A hollow robot joint needs something between its cables and the motor shaft that spins round them at up to 3,200 rpm. It turns with the joint's output and takes the output's angle to an encoder at the back. From the output face: the output flange holds it in a Ø34.04 hole, 8 mm deep; a rubber lip seal for Ø35, fixed in the spinning shaft, runs on it from 99.5 to 103.5 mm; the encoder ring, with a Ø34.04 bore, sits from 206.5 to 218.1 mm. The shaft's bore is Ø37. Plugs measuring 23.3 mm across their corners must pass, and then a cable bush whose 0.5 mm barbs spring out 9.1 mm behind the face. 800 a year.

The plugs and the shaft bound the wall from both sides. I take a Ø30 bore and Ø35 outside, which leaves 2.5 mm of wall and 1 mm of air to the shaft.

The seal is the hard part: at 3,200 rpm its lip rubs at π × 0.035 × 53.3 = 5.9 m/s. Stainless 304 doesn't rust but is soft, so the tube is hard-chromed where it runs.

Both ends are turned down to Ø34. At the front this forms a shoulder against the flange, 8 mm from the face, where the tube is bonded in. At the back a short taper leads to the seat of the encoder ring, which slides on and is held by set screws. The tube ends level with that ring, 218.1 mm from the face.

Inside, 9 mm from the face, a groove 3.15 mm wide and 0.6 mm deep catches the bush's barbs and leaves 1.9 mm of wall.

The model, in build123d:

```python
"""Central tube 50. Its axis is z; the output face lies at z = 7, and the tube runs back from there toward -z."""

from functools import cache
from build123d import *

class Sizes:
    """A named list of sizes."""

    def __init__(self, **sizes):
        self.__dict__.update(sizes)


SHIM = 0.5
BOARD = 1.6
WIRE = {6: 4.3, 4: 3.6, 2.5: 2.9, 1.5: 2.4}  # mm2: diameter, in silicone
BUSH = Sizes(catch=9, root=2, finger=4, barb=0.5, land=0.5, nose=3, ramp=63, play=0.1, groove_width=3.15, groove_depth=0.6)
SPIGOT, LIP = 2, 3  # how far one piece enters or rims the next
HEAD_POST, BOARD_POST = 8, 5  # standoffs of the encoder head and of the drive board
OUTPUT_SET = (2.5, 3)


def cartridge(**sizes):
    """A cartridge's sizes, with the level of each face along its axis."""
    g = Sizes(**sizes)
    g.out_r = g.lip_seal[0] / 2
    g.tube_r = g.inner_seal[0] / 2
    g.lip_r = min(g.spline_r + 2.5, g.pilot_r - 1)
    g.z_ring = g.z_bearing + SPIGOT
    g.z_sensor = g.z_bearing - SPIGOT
    g.z_race = g.z_bearing - g.roller[2]
    g.z_boss = g.z_race - LIP + SPIGOT
    g.z_gland = g.z_boss - g.cup_length
    g.z_spline = g.z_gland + g.spline_t
    g.z_motor = g.z_gland - g.gland_t
    g.z_shaft = g.z_gland + 5
    g.z_seal = g.z_shaft - g.inner_seal[2] - 0.5
    g.z_front = g.z_gland - 2.5 - g.grease_seal[2]
    g.z_hub = g.z_front - g.front_ball[2]
    g.z_stack = g.z_hub - g.collar
    g.z_wall = g.z_stack - g.stack - g.winding - 2
    g.z_rear = g.z_wall + SHIM - g.rear_ball[2]
    g.z_brake = g.z_wall - 8
    g.z_tail = g.z_brake - g.brake_t
    g.z_rings = g.z_tail - 5
    g.z_track = g.z_rings - 1.5
    g.z_reader = g.z_tail - HEAD_POST
    g.z_floor = g.z_reader - BOARD
    g.z_tube = g.z_floor - 1 - g.tail_ball[2]
    g.z_shield = g.z_tube - 2
    g.z_board = g.z_shield - BOARD_POST
    g.case_thread = g.case_length - (g.z_ring + g.ring_t - g.z_seat) + 2
    g.stack_depth = g.stack_dowel[1] - g.spline_t - g.gland_t - g.flange_t
    g.dowel_circle = g.boss_r - 2 - g.hub_dowel[0] / 2
    g.tail_r = g.rear_ball[0] / 2 - 0.5
    g.neck_r = g.tube_r - 0.5
    g.collar_r = g.neck_r + OUTPUT_SET[1] + 0.5
    return g


G50 = cartridge(
    name="50", ratio=160, rim_r=107.5, case_r=100.5, pilot_r=92, pilot=14, ledge=20, z_seat=-28, z_bearing=-16, ring_t=5,
    roller=(140, 175, 16), race_r=81, lip_seal=(150, 170, 10), z_face=7, web=8, pocket_r=54, link_r=63, plate=12, eye_r=48,
    bore_r=15, boss_r=40, boss_t=8, boss_circle=30, cup_r=63.5, room_r=65.5, cup_length=64, cam_t=19, cam_circle=25.5,
    spline_r=85, spline_t=29, spline_circle=75, gland_t=6, flange_t=7, motor_r=68, stator_r=63.5, air_r=39, coil_r=45,
    magnet_r=27.5, stack=36, winding=8, collar=2, window=38, sill=46, grease_seal=(60, 72, 7), inner_seal=(35, 42, 4),
    front_ball=(60, 78, 10), rear_ball=(45, 58, 7), tail_ball=(40, 50, 6), brake_r=58, brake_t=22, brake_circle=52, post_circle=41,
    dowel=6, hub_dowel=(8, 20), stack_dowel=(6, 50), bolt=8, case_length=30, keeper_length=16, spline_length=55,
    link_bolt=8, link_length=50, flange_length=25, flange_sink=9, boss_bolt=12, boss_length=20, cam_bolt=4, cam_length=14,
    brake_bolt=4, brake_length=30, shield_length=16,
    motor_nm=7, peak_nm=12.5, rpm=3200, amps=45, brake_nm=10, board="large", wire=WIRE[6], phases=WIRE[6],
    grams=dict(cam=950, cup=550, spline=1700, roller=1000, stator=1850, magnet=450, brake=950, disc=80, front_ball=104, rear_ball=40, tail_ball=23))


def half_section(*corners):
    """The face that is revolved about z, from corners (r, z) or (r, z, chamfer)."""
    points = []
    for k, (r, z, *chamfer_size) in enumerate(corners):
        here = Vector(r, 0, z)
        beside = [Vector(c[0], 0, c[1]) for c in (corners[k - 1], corners[(k + 1) % len(corners)])]
        points += [here + (p - here).normalized() * chamfer_size[0] for p in beside] if chamfer_size else [here]
    return Face(Wire.make_polygon(points))


@cache
def make_central_tube(g):
    """Turns with the output: it shields the harness from the rotor, runs in the inner seal and takes the output's angle back to the encoder."""
    floor, front, back = g.bore_r + BUSH.groove_depth, g.z_face - BUSH.catch, g.z_face - BUSH.catch - BUSH.groove_width
    with BuildPart() as tube:
        revolve(half_section(
            (g.bore_r, g.z_face, 0.3), (g.neck_r, g.z_face, 0.3), (g.neck_r, g.z_face - g.web), (g.tube_r, g.z_face - g.web), (g.tube_r, g.z_rings + 1.5),
            (g.neck_r, g.z_rings), (g.neck_r, g.z_tube, 0.3), (g.bore_r, g.z_tube, 0.3),
            (g.bore_r, back), (floor, back), (floor, front), (g.bore_r, front)), Axis.Z)
    return tube.part


result = make_central_tube(G50)
```
